An electric flying wing is pushed by a single propeller behind its tail. The motor drives it directly.
- Motor: 0.17 N m continuous, 0.24 peak, 19,000 rpm in flight.
- The aircraft must be able to reach 100 km/h.
- Full thrust is about 7.5 N; design for 10 N with gusts.
- Mounting: an M5 stud, 18 mm long, on a flat knurled seat 12 mm across. A 10 mm washer, 1 mm thick, and a lock nut 6.2 mm high clamp the propeller from behind.
- The shaft is only 64 mm above the belly's lowest point, and the aircraft lands on grass, so keep the diameter under 170 mm.
- It pushes toward the motor, and turns clockwise seen from behind.
- One per aircraft, 5,000 a year, and pilots will break some.

Speed sets the pitch. At 19,000 rpm, or 317 turns a second, 100 km/h needs 88 mm a turn. I take 102 mm as the nominal pitch. The blade's angle is eased toward the hub, which brings the pitch down to 97 mm at three-quarters radius and still leaves 10% slip. The diameter is 152 mm, within the limit, though a blade stopped upright still reaches below the belly.

Injection-moulded PA6 with 30% glass is stiff enough for thin blades. Each blade weighs about 1.8 g with its centre at 36 mm radius, so it pulls 255 N at full speed: 13 MPa over the 20 mm2 section at 10 mm radius. Thrust of 5 N a blade, 45 mm further out, adds some 35 MPa in bending. The blade is 2.8 mm thick there and thins to 1.3 mm at the tip.

The blade angle falls from about 40 degrees at the hub to 12 at the tip. The leading edges face the motor. The hub is 13 mm across, covering the knurled seat, and 9 mm long, which leaves thread for washer and nut. Its bore is 5.05 mm, to centre on the stud.

The model, in CadQuery:

```python
"""Propeller. The origin is the middle of the hub; Z points aft, away from the motor."""

import math
import cadquery as cq

EDGE_R = 1.5  # only a default; the blade's edges take 0.4
STUD_D = 5
HUB_D, HUB_H, PITCH = 13, 9, 102
BLADE = [(3.5, 7, 3), (10, 9.5, 2.7), (17, 13.5, 2.3), (26, 17, 1.9), (38, 16, 1.6), (50, 14, 1.4), (62, 11, 1.2), (71, 8, 1.05), (76, 4.5, 1)]  # radius, chord, thickness before the round edges add to it
BLADE_RIBS = [3.5, 9, 15, 22, 30, 38, 46, 54, 62, 68, 73, 76]
ROOT_R = 18


def table(rows, at):
    """The columns of a table at one station, on curves that never overshoot its rows."""
    k = min(max(sum(row[0] <= at for row in rows) - 1, 0), len(rows) - 2)
    step = rows[k + 1][0] - rows[k][0]
    t = min(max((at - rows[k][0]) / step, 0), 1)

    def slope(i, col):
        sides = (min(max(j, 0), len(rows) - 2) for j in (i - 1, i))
        p, q = ((rows[j + 1][col] - rows[j][col]) / (rows[j + 1][0] - rows[j][0]) for j in sides)
        return 2 * p * q / (p + q) if p * q > 0 else 0

    return [(1 - t) ** 2 * ((1 + 2 * t) * rows[k][col] + t * step * slope(k, col))
            + t * t * ((3 - 2 * t) * rows[k + 1][col] + (t - 1) * step * slope(k + 1, col)) for col in range(1, len(rows[0]))]


def aerofoil(y, lead, trail, thick, edge=EDGE_R):
    """Square of the half thickness at y: thickest at a third of the chord, with round edges."""
    s = (lead - y) / (lead - trail)
    return max(1.69 * thick ** 2 * s * (1 - s) ** 2 + edge ** 2 * math.tanh(2 * (y - trail) / edge) * math.tanh(2 * (lead - y) / edge), 0)


def rib(point, lead, trail, count):
    """A closed section; point(y, side) gives its two faces, closer together toward the edges."""
    ys = [trail + (lead - trail) * (1 + math.cos(math.pi * k / count)) / 2 for k in range(1, count)]
    nose, tail = ((point(y, 1) + point(y, -1)) * 0.5 for y in (lead, trail))
    points = [nose, *(point(y, -1) for y in ys), tail, *(point(y, 1) for y in ys[::-1])]
    return cq.Wire.assembleEdges([cq.Edge.makeSpline(points, periodic=True, parameters=list(range(len(points) + 1)))])


def blade_angle(r):
    return math.atan(PITCH / (2 * math.pi * math.hypot(r, ROOT_R)))


def blade_plane(r):
    """At radius r along X; its x runs along the chord to the leading edge, which points to the motor."""
    return cq.Plane((r, 0, 0), (0, -math.cos(blade_angle(r)), -math.sin(blade_angle(r))), (1, 0, 0))


def blade_section(r):
    chord, thick = table(BLADE, r)
    plane = blade_plane(r)

    def point(x, side):
        return plane.toWorldCoords((x, math.sqrt(aerofoil(x, chord / 2, -chord / 2, thick, 0.4)) * (side + 0.35)))
    return rib(point, chord / 2, -chord / 2, 10)


blade = cq.Workplane(obj=cq.Solid.makeLoft([blade_section(r) for r in BLADE_RIBS]))
result = (
    cq.Workplane("XY")
    .circle(HUB_D / 2)
    .extrude(HUB_H / 2, both=True, taper=1.5)
    .union(blade)
    .union(blade.rotate((0, 0, 0), (0, 0, 1), 180))
    .faces(">Z")
    .workplane(origin=(0, 0, 0))
    .hole(STUD_D + 0.05)
)
```
